Close the rear of the drone's 5.8 kg battery pack, and carry its handle, its lock and its rear guides.

Datum: middle of the pack, y rearward.
- Sleeve: ends at y = 125.5 with a 0.8 mm chamfer, outside 155.2 × 117.2, R14, with two sunk panels in its top. At that end they are 2.5 mm deep, from x = ±10.2 to ±58.3 at the top and ±11.7 to ±56.8 at their floors. Sealant needs at least 0.5 mm round it. Three 3.9 mm holes in its top at y = 113, x = −63, 0, 63.
- Tie rods, M4, at (±70, ±44).
- Handle: M5 at (±62.5, z = 16). Lock: M4 at x = 42.5 and 57.5, z = −49. Both sit on the plane y = 128.
- Two rails at x = ±50, tops at z = −61.5, 11 wide. A 3 mm thick lip on each reaches to 10 mm from its centre, toward −x. The floor under them is at z = −70.1.

Allow 170 N on the handle for a jerk. Flame-retardant, rain and mist. 500 a year.

Handle, lock and guides all load this cap, so I mould it in glass-filled PA6, V0 grade. It is a box lid 161 × 123 mm and 32 mm deep, with walls of about 2.1 mm and a 2.5 mm floor. Away from the sunk panels, the gap to the sleeve runs from 0.5 mm at the floor to 1 mm at the mouth, which leaves room for sealant.

Under it, two hooks reach round the rail lips and a shoe runs on the right rail's outer flank. The shoe and the left hook guide the pack sideways, with 0.25 mm of play at each. All three end 0.5 mm above the floor, and their mouths flare by 1 mm to find the rails. Both hooks face the same way. On a reversed pack they would pass beside the rails, but the shoe would strike the left rail's lip, so it can't enter.

Pads 1.5 mm thick back the handle screws, making 4 mm where the 170 N comes in. Lips fill the sleeve's sunk panels. At the cap's floor they leave the sealant 0.5 mm beneath them and 0.5 mm beside their lower edges. Lips 0.3 mm deeper and 0.5 mm wider on each side would leave it only 0.2 mm beneath them, and their lower edges would cut 0.05 mm into the panels' sloping sides. Lugs inside the sleeve take the three top screws. A 1.2 mm radius runs round the floor, where a sharp corner would crack.

The model, in CadQuery:

```python
"""Battery rear cap."""

import itertools
import math
import cadquery as cq


def tand(a):
    return math.tan(math.radians(a))


ARM_Z = 630  # height of all arm axes
CORNERS = [(1, -1), (1, 1), (-1, 1), (-1, -1)]


def four(x, y):
    return [(sx * x, sy * y) for sx, sy in CORNERS]


def outline(y, corners, inset=0.0):
    """A wire across y from corners (x, z, radius), anticlockwise, drawn in by inset."""
    points = [cq.Vector(c[0], c[1]) for c in corners]
    wire = cq.Workplane("XZ", origin=(0, y, 0))
    for k, p in enumerate(points):
        u, v = (p - points[k - 1]).normalized(), (points[(k + 1) % len(points)] - p).normalized()
        turn = math.atan2(u.cross(v).z, u.dot(v))
        inward = cq.Vector(-u.y - v.y, u.x + v.x).normalized()
        p, side = p + inward * (inset / math.cos(turn / 2)), math.copysign(1, turn)
        r = corners[k][2] - side * inset if len(corners[k]) > 2 and corners[k][2] else 0
        reach = r * abs(math.tan(turn / 2))
        a, b = p - u * reach, p + v * reach
        wire = wire.lineTo(a.x, a.y) if k else wire.moveTo(a.x, a.y)
        if r:
            middle = p + inward * (side * r * (1 / math.cos(turn / 2) - 1))
            wire = wire.threePointArc((middle.x, middle.y), (b.x, b.y))
    return wire.close().val()


def box(x0, x1, y0, y1, r=0):
    return [(x0, y0, r), (x1, y0, r), (x1, y1, r), (x0, y1, r)]


def drafted(corners, y0, y1, draft, inset=0.0):
    """An outline raised from y0 to y1, leaning in by the draft angle."""
    ends = [outline(y0, corners, inset), outline(y1, corners, inset + abs(y1 - y0) * tand(draft))]
    return cq.Workplane(obj=cq.Solid.makeLoft(ends, True))


DECK_GAP, DECK_T = 30, 1.9  # half the room between the decks
DECK_Z = DECK_GAP + DECK_T
RAIL_X = 50
RAIL_POST = 32
COVER_TOP = DECK_Z + RAIL_POST
BATTERY_Z, BATTERY_L, BATTERY_W, BATTERY_H = 764, 128, 80.5, 61.5  # half sizes over the caps
CASE_H = 56.5
CASE_R = 12
CASE_DRAFT = 0.5
CAP_WALL = 2.5
CASE_FRONT, CASE_REAR = -116.5, BATTERY_L - CAP_WALL
CAP_FILLET = 1.2
CASE_PANELS, CASE_SINK = (9, 58), 2.5  # the two sunk panels in the top
REAR_CAP_MOUTH = 96
TIE_RODS = four(70, 44)
RAIL_H = BATTERY_Z - BATTERY_H - ARM_Z - COVER_TOP
RAIL_BODY, RAIL_LIP, RAIL_PLAY = 5.5, (10, 3), 0.25  # half width; reach and thickness of the lip. Both lips point to -x, so the pack goes in one way round only
SHOE_DROP = RAIL_H - 0.5
LOCK_SHANK = 17
LOCK_BLOCK, LOCK_BLOCK_TOP = (25, 24, 10), LOCK_SHANK + 0.5 - BATTERY_H
LOCK_SCREWS = [(RAIL_X + x, LOCK_BLOCK_TOP - LOCK_BLOCK[2] / 2) for x in (-7.5, 7.5)]
TRACK = (-RAIL_X - RAIL_LIP[0] - RAIL_PLAY, RAIL_X + RAIL_BODY + RAIL_PLAY)  # inner faces of the left hook and the right shoe, which run outside the two rails
CAP_SCREW_Y, CAP_SCREW_X, CAP_SCREW_SEAT, CAP_SCREW_Z = 113, (-63, 0, 63), 10, BATTERY_H - 1
CAP_LUG_W, CAP_LUG_Z = 6.8, [(45.6, 49.9), (51.5, 55.8)]  # inside the case; the screws end within them
REAR_CAP_HOLES = [(2.8, 14.6), (3.9, 2.8)]  # diameter, depth
GRIP_SCREWS = [(-62.5, 16), (62.5, 16)]
GRIP_PAD = 1.5
CAP_PLAN = box(-BATTERY_W, BATTERY_W, -BATTERY_H, BATTERY_H, CASE_R + 3)


def shoe_ways(flare=0.0):
    """In (x, z), from the cap's underside down: the inner faces of the left hook, the right hook and the right shoe."""
    top, under, low = -BATTERY_H, -BATTERY_H - RAIL_LIP[1] - RAIL_PLAY - flare, -BATTERY_H - SHOE_DROP
    hooks = [
        [(web - flare, top), (web - flare, under), (x - RAIL_BODY - 0.8 - flare / 2, under), (x - RAIL_BODY - 0.8 - flare / 2, low)]
        for x, web in ((-RAIL_X, TRACK[0]), (RAIL_X, RAIL_X - RAIL_LIP[0] - 0.8))
    ]
    return [*hooks, [(TRACK[1] + flare, top), (TRACK[1] + flare, low)]]


def cap_with_shoes(wall, root=0.0):
    """The end caps' outline in (x, z): a hook round the lip of each rail, and a shoe on the right rail's flank; root: the radius at their backs."""
    *hooks, shoe = shoe_ways()
    top, low = shoe[0][1], shoe[1][1]
    under = [corner for hook in hooks for corner in [(hook[0][0] - wall, top, root), (hook[0][0] - wall, low, 1.5), *reversed(hook)]]
    return [CAP_PLAN[0], *under, *shoe, (shoe[0][0] + wall, low, 1.5), (shoe[0][0] + wall, top, root), *CAP_PLAN[1:]]


def shoe_mouths(y, flare):
    """The lead-in of the shoes, which widens toward the front at y."""
    mouths = []
    for k, x in enumerate((-RAIL_X, RAIL_X, RAIL_X + 1)):
        ends = []
        for f, run in ((flare, 0), (-0.3, 2.5 * flare)):
            way = shoe_ways(f)[k]
            top, low = way[0][1], way[-1][1]
            ends.append(outline(y + run, [*[(u, z - 1 if z == low else z) for u, z in way], (x, low - 1), (x, top)]))
        mouths.append(cq.Solid.makeLoft(ends, True))
    return mouths


def battery_rear_cap_moulding():
    near, far = CASE_PANELS
    floor = CASE_H - CASE_SINK + (CASE_REAR - CASE_FRONT) * tand(CASE_DRAFT) + 0.5  # of the sunk panels, at the rear, with 0.5 for sealant
    cap = drafted(cap_with_shoes(2.8, CAP_FILLET), REAR_CAP_MOUTH, BATTERY_L, CASE_DRAFT)
    for mouth in shoe_mouths(REAR_CAP_MOUTH, 1):
        cap = cap.cut(cq.Workplane(obj=mouth))
    cap = cap.cut(drafted(CAP_PLAN, REAR_CAP_MOUTH, CASE_REAR, CASE_DRAFT, 2.1))
    for x0, x1 in ((near + 3, far - 1.5), (1.5 - far, -near - 3)):  # a lip fills each sunk panel
        cap = cap.union(drafted(box(x0, x1, floor, BATTERY_H - 1.2), CASE_REAR, REAR_CAP_MOUTH - 7, CASE_DRAFT))

    round_floor = cq.selectors.BoxSelector((-BATTERY_W, CASE_REAR - 0.1, -BATTERY_H), (BATTERY_W, CASE_REAR + 0.1, BATTERY_H))
    beside_lips = cq.selectors.BoxSelector((-far - 2, 100, 58), (far + 2, 120, 60))
    cap = cap.edges(round_floor + beside_lips).fillet(CAP_FILLET)  # round the floor, and beside the lips

    for x, heights in itertools.product(CAP_SCREW_X, CAP_LUG_Z):
        cap = cap.union(drafted(box(x - CAP_LUG_W / 2, x + CAP_LUG_W / 2, *heights, 1), CASE_REAR, CAP_SCREW_Y - 4.5, CASE_DRAFT))
    for x, z in GRIP_SCREWS:
        cap = cap.union(drafted(box(x - 12, x + 12, z - 22, z + 22, 6), CASE_REAR, CASE_REAR - GRIP_PAD, 30))
    for x, z in GRIP_SCREWS:
        depth = CAP_WALL + GRIP_PAD
        hole = cq.Solid.makeCone(5.5 / 2, 5.5 / 2 - depth * tand(0.5), depth, cq.Vector(x, CASE_REAR - GRIP_PAD, z), cq.Vector(0, 1, 0))
        cap = cap.cut(cq.Workplane(obj=hole))
    cap = cap.cut(
        cq.Workplane("XZ", origin=(0, CASE_REAR, 0))
        .pushPoints([*TIE_RODS, *LOCK_SCREWS])
        .circle(4.5 / 2)
        .extrude(-CAP_WALL)
    )

    # the three counterbores in the top
    high = BATTERY_H + 30 - CAP_SCREW_Z
    for x in CAP_SCREW_X:
        seat = cq.Solid.makeCone(CAP_SCREW_SEAT / 2, CAP_SCREW_SEAT / 2 + high * tand(5), high, cq.Vector(x, CAP_SCREW_Y, CAP_SCREW_Z), cq.Vector(0, 0, 1))
        cap = cap.cut(cq.Workplane(obj=seat))
    return cap


cap = battery_rear_cap_moulding()
for d, depth in REAR_CAP_HOLES:
    cap = cap.cut(
        cq.Workplane("XY", origin=(0, 0, BATTERY_H))
        .pushPoints([(x, CAP_SCREW_Y) for x in CAP_SCREW_X])
        .circle(d / 2)
        .extrude(-depth)
    )

result = cap
```
